The torso of a small robot bows 30° about this shaft. Measure along the axis from the middle, plus to the right.

- Bearings, 12 × 28 × 8: from 58 to 66 on each side, in fixed towers.
- Gear, bore 12 with a 4 mm keyway: from 42 to 52. It is screwed to the torso, which takes its torque.
- Stop lever, bore 12: from -42 to -52, with an M4 set screw at -47.
- A sensor cap leaves 8 mm beyond the left bearing. A magnet, 6 × 3 mm, goes on the shaft's left end.

The shaft goes in endways, through gear, torso and lever, before the towers close on it. It must turn with the torso without play and stay put endways; the stack varies by 0.3 mm either way. The gear loads it with up to 630 N across the axis. 1,000 a year.

The load is bending. The nearer bearing takes 630 × 109 / 124 = 554 N, 15 mm from the gear's middle: 8,300 N·mm. On a 12 mm shaft weakened by a keyway that is roughly 60 MPa, far below the yield of C45 steel.

All seats have the same bore and the shaft goes in endways, so it has one diameter, 11.98 mm, ground from end to end. A shoulder anywhere from lever to gear would block it. A collar between the gear and the right bearing, from 52 to 58, would pass if the shaft goes in from the right, but it needs thicker bar and rules out grinding straight through. Grooves of 8 mm for snap-on clips locate it instead. They lie outside the bearings, where there is no bending. The left groove starts at 66 mm and the right one at 67 mm; the extra millimetre holds a wave washer that takes up the 0.3 mm.

A keyway, 10 × 4 mm and 2.5 mm deep, sits under the gear. A flat, 1 mm deep, gives the set screw a seat. The shaft is 140 mm long: 4 mm beyond the left bearing plus the 3 mm magnet fit in the 8 mm cap.

CAD program (CadQuery, mm):

```python
"""Waist shaft."""

import cadquery as cq

LEAD_IN = 0.5
WAIST_SHAFT_D = 12
TOWER_Y = 56
TOWER_T = 10
GEAR_W = 10
KEY = 4
KEY_L = 10
KEY_DEPTH = 2.5
FLAT_W, FLAT_DEPTH = 6, 1
SPINE_HALF = 42


def round_part(steps):
    """A turned part from the corners (radius, z) of its half section."""
    return cq.Workplane("XZ").polyline(steps).close().revolve(360, (0, 0), (0, 1))


SHAFT_HALF, CLIP_AT, CLIP_D, CLIP_W = TOWER_Y + TOWER_T + 4, TOWER_Y + TOWER_T, 8, 1.05  # grooves for DIN 6799-8
WAVE_GAP = 1
CLIPS = {-1: CLIP_AT, 1: CLIP_AT + WAVE_GAP}
SHAFT_R, KEY_AT, FLAT_AT = WAIST_SHAFT_D / 2 - 0.01, SPINE_HALF + GEAR_W / 2, -SPINE_HALF - GEAR_W / 2


def make_waist_shaft():
    r = SHAFT_R
    end = lambda at: [(r, at), (CLIP_D / 2, at), (CLIP_D / 2, at + CLIP_W), (r, at + CLIP_W), (r, SHAFT_HALF - LEAD_IN), (r - LEAD_IN, SHAFT_HALF), (0, SHAFT_HALF)]
    shaft = round_part([(x, -z) for x, z in end(CLIPS[-1])[::-1]] + end(CLIPS[1]))
    keyway = (
        cq.Workplane("ZX")
        .workplane(offset=WAIST_SHAFT_D / 2 - KEY_DEPTH)
        .center(KEY_AT, 0)
        .slot2D(KEY_L, KEY)
        .extrude(5)
    )
    flat = cq.Workplane("XY").box(WAIST_SHAFT_D, 2 * FLAT_DEPTH, FLAT_W).translate((0, WAIST_SHAFT_D / 2, FLAT_AT))
    return shaft.cut(keyway).cut(flat)


result = make_waist_shaft()
```
